Each eye of a robot puppy looks left and right by 20° about an upright axis. This part carries the eye's glossy front and turns it. All sizes are from the eye's centre.

- Front cap: a dome 19 mm across and of 11.2 mm radius, with its flat shoulder 5.9 mm ahead and a spigot 15.5 mm across and 2 mm long behind that.
- Eyelid: a shell of 12 mm inside radius sweeps over the eye and must not rub.
- Bearing: an upright bush, 8.15 to 8.25 mm bore, from 14 to 19 mm below.
- Crank under the bush: a twelve-point socket 4.64 mm across flats, from 19 to 21.7 mm below, and a 2.2 mm hole through its floor.
- Torque: up to 0.18 N m, when a finger holds the eye and the servo stalls.
- The eye can't lift out or drop.

The same part should serve left and right; 60,000 a year.

Left and right can share a part only if it is symmetrical about its own looking direction, so every feature lies on the middle plane. It is moulded in ABS, in one piece with its spindle.

The ball has 11.2 mm radius, 0.8 mm inside the lid. It is cut flat at 5.9 mm in front for the cap, and at 7 mm behind, where nobody sees it. A 15.6 mm bore runs right through: it takes the cap's spigot and saves a thick lump that would sink.

Below, an 11 mm collar rests on the bush and an 8 mm spindle runs in it. The collar stops the eye from dropping, and the crank, screwed on from below, stops it from lifting. A hexagon of 4.6 mm carries the torque; 0.18 N m shears it with about 10 MPa. The 1.6 mm pilot hole is 7.5 mm deep for a thread-forming screw. Two small cross holes thin out the collar's thick root.

The model, in OpenSCAD:

```openscad
// Eyeball. About its centre, looking along -y.

$fn = 96;

EYE_AT = [19.5, -31, 230];
PLATE = 2.5;
DRAFT = 0.6;
PLAY = 0.2;
PILOT = 1.6;
PILOT_DEEP = 7.2;
EYE_R = 11.2;
IRIS_D = 19;
EYE_BACK = 7;
EYE_BORE = 15.6;
FRAME_Z = 211;
SPINDLE_D = 8;
SPINDLE_HEX = 4.6;
SPINDLE_FOOT = 208.3;
SPINDLE_COLLAR = 11;
BUSH_TOP = 216;
eps = 0.01;

IRIS_SEAT = sqrt(pow(EYE_R, 2) - pow(IRIS_D, 2) / 4);  // from the eye's centre

foot = SPINDLE_FOOT - EYE_AT[2];
lead_in = 0.4;

module ball() {
    intersection() {
        sphere(EYE_R);
        translate([-EYE_R, -IRIS_SEAT, -EYE_R])
            cube([2 * EYE_R, IRIS_SEAT + EYE_BACK, 2 * EYE_R]);
    }
}

module spindle() {
    r = SPINDLE_D / 2;
    top = lead_in + BUSH_TOP - FRAME_Z + 1;

    translate([0, 0, BUSH_TOP + PLAY / 2 - EYE_AT[2]])
        cylinder(d = SPINDLE_COLLAR, h = 4.6);
    translate([0, 0, FRAME_Z - PLAY / 2 - EYE_AT[2]])
        rotate_extrude()
            polygon([
                [0, 0], [r - lead_in, 0], [r, lead_in],  // lead-in
                [r, top], [0, top]
            ]);
    translate([0, 0, foot])
        cylinder(r = SPINDLE_HEX / 2 / cos(30), h = FRAME_Z - SPINDLE_FOOT, $fn = 6);
}

// A hole along y that grows by the draft both ways from its middle.
module collar_core() {
    r = PLATE / 2;
    r_end = r + SPINDLE_D * tan(DRAFT);

    rotate([90, 0, 0])
        rotate_extrude()
            polygon([
                [0, -SPINDLE_D], [r_end, -SPINDLE_D], [r, 0],
                [r_end, SPINDLE_D], [0, SPINDLE_D]
            ]);
}

difference() {
    union() {
        ball();
        spindle();
    }
    translate([0, 0, foot - eps])
        cylinder(d = PILOT, h = PILOT_DEEP + 0.3 + eps);
    translate([0, 0, -EYE_R])
        collar_core();  // cores the spindle's collar
    translate([0, -IRIS_SEAT - eps, 0])
        rotate([-90, 0, 0])
            cylinder(d1 = EYE_BORE, d2 = EYE_BORE + 4 * EYE_R * tan(DRAFT), h = 2 * EYE_R);
}
```
